Background: front half of the tilting camera housing on a toy quadcopter. The origin is on the tilt axis, which is x; y is up, and z is the line of sight; mm.

Requirements:
- Join the back half at z = 0 with 1.4 screws from the front at (-9.5, -3.4) and (-8, 10.6).
- Turn in bearings of 7.6 bore, in cheeks whose inner faces are at x ±19.3; the bearings end at x ±20.3, where the cheeks are hollow.
- Pass the camera's and servo's leads out along the axis at -x, and the servo's coupling to the cheek, up to 4.8 across, at +x.
- Hold a lens barrel, 4.4 across and 5 long, at (0, 3.5), with a 5 x 5 x 2.5 block behind it.
- Clamp half of a servo: x -2 to 12, y -3.1 to 10.4, 3.1 deep, its ears at x 8 to 9 from y -5.8 to 13.1.
- Stay within z 16, and below the axis within 16 of it in every direction: the camera tilts from level to straight down, and the floor is 16.2 from the axis.
- Shade and guard the lens.
- 100,000 a year.

The floor sets the depth. The face lies at z 8.5 and the brow ends just under 15, so looking straight down the housing still clears the floor by more than a millimetre. The brow slopes back toward the chin, which at full depth would reach 16.8 mm from the axis and strike the floor as the camera tilts; as drawn it reaches 12.5 mm. The brow takes a knock before the lens does. It ends 2.35 mm beyond the barrel and 11 mm above its middle, so it shades the lens only from light more than 78° above the line of sight. From 90° on no light reaches the glass anyway, so the brow alone stops a band of just 12° and would miss the need for shade, whether the camera looks level or down. So the top of the lens tube runs on to z 14.9 as a peak 0.8 mm thick, its underside 2.6 mm above the barrel's middle. The angle whose tangent is 2.6 / 2.35 is 48°, so the peak shades the lens from 48° up, a band of 42°, and it stays as far off the floor as the brow. With its underside at 3 mm it would keep further out of the picture, but to leave the mould it would have to thicken the tube's wall to 1.7 mm down to the foot, which could sink. Whether the peak shows in the picture must be tried with the camera module before the mould is made.

ABS, moulded with a 0.95 mm wall, is stiff enough here and slides well enough for slow tilting. So the trunnions are part of the housing: half rounds of 7.4 mm, hollow with a 5 mm bore for the leads at -x and for the servo's coupling at +x. Shoulders at x ±19 leave 0.3 mm to each cheek.

The barrel sits in a tube of 4.5 mm, which guides it along its length and keeps the view square; glue keeps it from sliding back. The tube is 7 mm across at its foot, with a wall of 1.25 mm, and has no ring round it: a ring of 10 mm would make the plastic there 2.75 mm thick on a 0.95 mm wall, which would sink and could pull the bore out of round. Two upright ribs cradle the servo, and the outer one stops its ears from moving out toward the cheek. The screw heads sink into deep wells, so 5 mm screws reach the back half.

The model, in build123d:

```python
"""Camera front."""

import math
from functools import cache
from build123d import *

WALL = 0.95
DRAFT = 1.0
SMALL_PILOT = 1.1
SMALL_CLEAR = 1.6
SMALL_HEAD = 3.0
SMALL_BOSS = 3.2
CAMERA_PLAN = [(16.6, -8, 4), (16.6, 14.2, 3.6), (12, 15.9, 5)]
CAMERA_BACK, CAMERA_FACE, CAMERA_HOOD = -12.5, 8.5, 15
COLLAR_D, COLLAR_END, COLLAR_STEP = 15.6, 19, (14.6, 17.8)
TRUNNION_D, TRUNNION_BORE, TRUNNION_END = 7.4, 5.0, 20.6
LENS_AT = (0, 3.5)
LENS_D = 4.4
LENS_L = 5
LENS_PEAK = (2.6, 1)  # heights of its underside and of its two edges above the barrel's middle
CAMERA_SCREWS = [(-9.5, -3.4), (-8, 10.6)]
SERVO_X = (-2, 12)
SERVO_Y = (-3.1, 10.4)
SERVO_HALF = 3.1
SERVO_EAR = 9
TILT_LUG = (1.6, 5.2)


def lean(height, angle=DRAFT):
    return abs(height) * math.tan(math.radians(angle))


def both(half):
    """An outline from its half at +x."""
    return [*half, *[(-p[0], *p[1:]) for p in reversed(half)]]


def flip(points, side):
    return [(side * p[0], *p[1:]) for p in points]


def rect(x0, x1, y0, y1, r=0):
    return [(x0, y0, r), (x1, y0, r), (x1, y1, r), (x0, y1, r)]


def outline(points, inset=0.0):
    """The sketch through corners (x, y) or (x, y, radius), drawn in by inset."""
    at = [Vector(p[0], p[1]) for p in points]
    turn = math.copysign(1, sum(a.cross(b).Z for a, b in zip(at, at[1:] + at[:1])))
    corners = []
    for k, point in enumerate(points):
        u, v = (at[k] - at[k - 1]).normalized(), (at[(k + 1) % len(at)] - at[k]).normalized()
        corner = at[k] + Vector(-u.Y - v.Y, u.X + v.X) * (turn * inset / (1 + u.dot(v)))
        if len(point) > 2 and point[2]:
            r, half = max(point[2] - math.copysign(1, u.cross(v).Z * turn) * inset, 0.2), math.acos(u.dot(v)) / 2
            corners.append((corner - u * r * math.tan(half), corner + (v - u).normalized() * (r / math.cos(half) - r), corner + v * r * math.tan(half)))
        else:
            corners.append((corner,))
    edges = []
    for this, following in zip(corners, corners[1:] + corners[:1]):
        edges += [Edge.make_three_point_arc(*this)] if len(this) == 3 else []
        edges += [Edge.make_line(this[-1], following[0])] if (this[-1] - following[0]).length > 1e-5 else []
    return Face(Wire(edges))


def pad(points, z0, z1, mode=Mode.ADD, inset=0.0, draft=DRAFT, on=Plane.XY, edge=0):
    """A drafted pad, rib or pocket: its outline at z0, narrower at z1, where edge rounds it."""
    solid = Solid.make_loft([(on.offset(z) * outline(points, inset + lean(z - z0, draft))).outer_wire() for z in (z0, z1)], ruled=True)
    if edge:
        solid = solid.fillet(edge, solid.faces().sort_by(Axis(on.origin, on.z_dir))[-1 if z1 > z0 else 0].edges())
    add(solid, mode=mode)


def boss(places, d, z0, z1, mode=Mode.ADD, draft=0.6, on=Plane.XY, tip=None):
    """Round bosses or holes: diameter d at z0, narrower at z1."""
    r0, r1 = d / 2, tip / 2 if tip else d / 2 - lean(z1 - z0, draft)
    planes = [Plane(on.from_local_coords((p[0], p[1], z0)), on.x_dir, on.z_dir * math.copysign(1, z1 - z0)) for p in places]
    add([Solid.make_cone(r0, r1, abs(z1 - z0), plane) if r0 != r1 else Solid.make_cylinder(r0, abs(z1 - z0), plane) for plane in planes], mode=mode)


def hole(places, d, z0, z1, draft=0, on=Plane.XY, tip=None):
    boss(places, d, z0, z1, Mode.SUBTRACT, draft, on, tip)


def pocket(points, z0, z1, **words):
    pad(points, z0, z1, Mode.SUBTRACT, **words)


def across(profile, mode, on=Plane.YZ, span=(-60, 60), inset=0.0):
    """A side profile, carried straight across."""
    extrude(on.offset(span[0]) * outline(profile, inset), span[1] - span[0], on.z_dir, mode=mode)


ORIGIN = [(0, 0)]


@cache
def camera_skin(front, inset=0.0):
    """z is the line of sight, y is up; the halves meet at z = 0."""
    with BuildPart() as skin:
        if front:
            pad(both(CAMERA_PLAN), -inset, CAMERA_FACE - inset if inset else CAMERA_HOOD, inset=inset)
        else:
            pad(both(CAMERA_PLAN), inset, CAMERA_BACK + inset, inset=inset, edge=3.4 - inset)
        with BuildPart():
            boss(ORIGIN, COLLAR_STEP[0] - 2 * inset, -20, 20, draft=0, on=Plane.YZ)
            if not inset:
                boss(ORIGIN, COLLAR_D, -COLLAR_STEP[1], COLLAR_STEP[1], draft=0, on=Plane.YZ)
            pad(rect(inset - COLLAR_END, COLLAR_END - inset, -9, 9), -inset if front else inset, 9 if front else -9, Mode.INTERSECT)
    return skin.part


def camera_half(front):
    way, wall = (1, CAMERA_FACE - 0.5) if front else (-1, CAMERA_BACK + 0.5)
    with BuildPart() as half:
        add(camera_skin(front))
        if front:
            across([(-9, CAMERA_FACE + 1), (13, CAMERA_HOOD - 0.1), (20, CAMERA_HOOD - 0.1), (20, 20), (-9, 20)], Mode.SUBTRACT)
            for side in (1, -1):
                across(flip([(5.5, CAMERA_HOOD + 0.3), (18, CAMERA_HOOD - 3), (18, 20), (5.5, 20)], side), Mode.SUBTRACT, Plane.XZ)
            pocket(both(CAMERA_PLAN), CAMERA_HOOD + 1, CAMERA_FACE, inset=1.3)
        add(camera_skin(front, WALL), mode=Mode.SUBTRACT)
        # trunnions, the servo's cradle and the screws
        with BuildPart():
            for side in (1, -1):
                boss(ORIGIN, TRUNNION_D, side * (COLLAR_END - 0.5), side * TRUNNION_END, draft=0, on=Plane.YZ)
                if not front:
                    pad(flip(rect(COLLAR_END - 0.5, TRUNNION_END - 0.1, -TILT_LUG[0] / 2, TILT_LUG[0] / 2), side), -3, -TILT_LUG[1], draft=0.6)
            pad(rect(-25, 25, -9, 9), 0, way * 9, Mode.INTERSECT, draft=0)
        hole(ORIGIN, TRUNNION_BORE, -25, 25, on=Plane.YZ)
        with BuildPart():
            for x, span in ((3.3, (-4.4, 11.7)), (SERVO_EAR - 0.05, (-9, 17))):
                pad(rect(x, x + 1.1, *span), wall, 0, draft=0.6)
            add(camera_skin(front, WALL / 2), mode=Mode.INTERSECT)
        pocket(rect(2, 12, SERVO_Y[0] - 0.05, SERVO_Y[1] + 0.05), -way, way * SERVO_HALF, draft=0)
        if front:
            # the lens tube: beyond the barrel's end only its top runs on, as a peak
            tube_end, (under, edge) = CAMERA_FACE - WALL + LENS_L, LENS_PEAK
            boss([LENS_AT], 7, CAMERA_FACE - 0.1, CAMERA_HOOD - 0.1, draft=DRAFT)
            pocket(rect(-4, 4, LENS_AT[1] - 4, LENS_AT[1] + edge), CAMERA_HOOD, tube_end)
            hole([LENS_AT], 2 * under, CAMERA_HOOD, tube_end, draft=0.6)
            hole([LENS_AT], LENS_D + 0.1, 5, CAMERA_HOOD)
            boss(CAMERA_SCREWS, SMALL_HEAD + 2.2, wall, 0)
            hole(CAMERA_SCREWS, SMALL_HEAD + 0.1, CAMERA_FACE + 0.1, WALL, draft=0.6)
            hole(CAMERA_SCREWS, SMALL_CLEAR, 0, 2)
        else:
            pad(rect(SERVO_X[0] - 1.25, SERVO_X[0] - 0.05, 1, 6), wall, 0, draft=0.6)
            boss(CAMERA_SCREWS, SMALL_BOSS + 0.1, wall, 0)
            hole(CAMERA_SCREWS, SMALL_PILOT, 0, -5.5)
    return half.part


@cache
def make_camera_front():
    return camera_half(True)


result = make_camera_front()
```
